A vacuum capacitor has an alumina tube between its two live ends. This part joins the tube to the water-cooled head at the drive end, and the current passes through it. z = 0 is the tube's end face, and z runs towards the head.

Requirements:
- Alumina: flat from 114.5 to 124 mm diameter, with a ground register of 113.5 mm, 2.5 mm deep. The tube must not crack when joined or when baked at 450 °C.
- Head: 73 mm across, seated at z = 52, with a 69.98 mm spigot reaching 3 mm back. It must be centred on the alumina.
- Inside, keep clear of a 66 mm plate from z = 41 to 52 and a 54 mm bellows below it.
- Outside diameter 140 mm at most.
- Vacuum inside, 1 bar of air outside, no leak for life.
- Quantity: 2,000 a year.

The shape is a wide cup with a narrow neck. The cup meets the ceramic, and the neck carries the head out to z = 52. Its bore is 70 mm, which takes the head's spigot with 0.02 mm of play. The wall is 2.5 mm, where air pressure causes a hoop stress of only 0.1 × 37.5 / 2.5 = 1.5 MPa.

Oxygen-free copper brazes well and carries RF, but outgrows alumina by about 1 mm at 780 °C. A 112.5 mm lip starts loose in the register and fills it at that heat. The 1.2 mm skirt then gives way as the joint cools. A 6 mm floor joins skirt and neck, with 1 mm fillets at the corners.

Turned from solid, it would need 5.8 kg of bar for a 0.6 kg part, so it is forged first and then turned all over.

The part in CadQuery (millimetres):

```python
"""Drive collar."""

import cadquery as cq

EDGE = 0.3  # broken edges and lead-ins
COLLAR_D, COLLAR_H, COLLAR_R = 113, 16.5, 1
FOOT_D, FOOT_T, FOOT_R = 124, 1, 2
SKIRT_BORE, COLLAR_FLOOR = 110.6, 6  # the thin skirt yields to the ceramic
LIP_D = 112.5
LIP_H = 2
RING_EDGE = 0.5
NECK_D, NECK_L = 75, 35.5
NECK_BORE = 70


def rims(body, *places):
    """The circular edges at these (diameter, z)."""
    return body.edges("%CIRCLE").filter(
        lambda e: any(abs(2 * e.radius() - d) + abs(e.Center().z - z) < 1e-3 for d, z in places)
    )


top, floor = COLLAR_H + NECK_L, COLLAR_H - COLLAR_FLOOR
collar = (
    cq.Workplane("XY")
    .circle(FOOT_D / 2).extrude(FOOT_T)
    .faces(">Z").workplane().circle(COLLAR_D / 2).extrude(COLLAR_H - FOOT_T)
    .faces(">Z").workplane().circle(NECK_D / 2).extrude(NECK_L)
    .faces("<Z").workplane().circle(LIP_D / 2).extrude(LIP_H)
    .faces("<Z").workplane().hole(SKIRT_BORE, LIP_H + floor)
    .faces(">Z").workplane().hole(NECK_BORE)
)
collar = rims(collar, (LIP_D, -LIP_H)).chamfer(EDGE)
collar = rims(collar, (COLLAR_D, FOOT_T)).fillet(FOOT_R)
collar = rims(
    collar, (COLLAR_D, COLLAR_H), (NECK_D, COLLAR_H), (SKIRT_BORE, floor), (NECK_BORE, floor)
).fillet(COLLAR_R)
collar = rims(collar, (NECK_D, top), (NECK_BORE, top)).chamfer(RING_EDGE)

result = collar
```
